Battery current of up to 60 A has to be shared among a quadcopter's four arms by a circuit board under the hub's top plate. Positions are from the hub's centre, with the arms along x and y. Spacers hold the board 6 mm below the plate on M3 bolts at (±37, 0) and (0, ±25) mm. The battery's top is 11 mm below the plate. Each arm plugs into a three-pole socket 5.2 mm high, its shoulder 42 mm out and 13.5 mm to one side of the arm's axis, with pins 3.5 mm apart and 10 mm behind the shoulder. Two 14 AWG battery leads arrive near the front right corner. On the diagonals, canopy hooks come through the plate at 52 mm radius and must stay in reach from below. One is needed per aircraft, 1,000 a year.

The sockets fix the width. With their shoulders flush at the edge the board is 84 mm across, and the sockets repeat every 90°, so all four arms have the same lead. The sockets stand on the upper face, where 5.2 mm fits the 6 mm gap. The board itself is 1.6 mm FR4, so its underside is 7.6 mm below the plate and the bolt heads still clear the battery.

A full square would reach 59 mm on the diagonals and cover the canopy's hooks. I cut each corner by 14 mm, which brings that edge in to 49.5 mm and leaves the hooks open to a finger.

Each socket gets three 1.9 mm holes, 32 mm out along its arm's axis. The battery leads are soldered into 3 mm holes at (33, -20.5) and (33, -27) mm. Four 3.2 mm holes take the bolts. It is made as a printed circuit board, with its outline routed.

The part in CadQuery (millimetres):

```python
"""Distribution board."""

import cadquery as cq

M3_CLEAR = 3.2
CASE_LUG_Y = 25
STANDOFF_X = 37
PDB = (84, 84, 1.6)
PDB_CUT = 14
STACK_BOLTS = ((STANDOFF_X, 0), (-STANDOFF_X, 0), (0, CASE_LUG_Y), (0, -CASE_LUG_Y))
MR30_Y = 13.5
MR30_PITCH = 3.5
MR30_PINS = 10
MR30_HOLE = 1.9
MAIN_PADS = ((33, -20.5), (33, -27))
MAIN_HOLE = 3

mr30_x = PDB[0] / 2 - MR30_PINS
mr30_holes = []
for y in (MR30_Y - MR30_PITCH, MR30_Y, MR30_Y + MR30_PITCH):
    mr30_holes += [(mr30_x, y), (-y, mr30_x), (-mr30_x, -y), (y, -mr30_x)]

board = (
    cq.Workplane("XY")
    .box(*PDB, centered=(True, True, False))
    .edges("|Z")
    .chamfer(PDB_CUT)
    .faces(">Z")
    .workplane(origin=(0, 0, 0))
    .pushPoints(STACK_BOLTS)
    .hole(M3_CLEAR)
    .pushPoints(MAIN_PADS)
    .hole(MAIN_HOLE)
    .pushPoints(mr30_holes)
    .hole(MR30_HOLE)
)

result = board
```
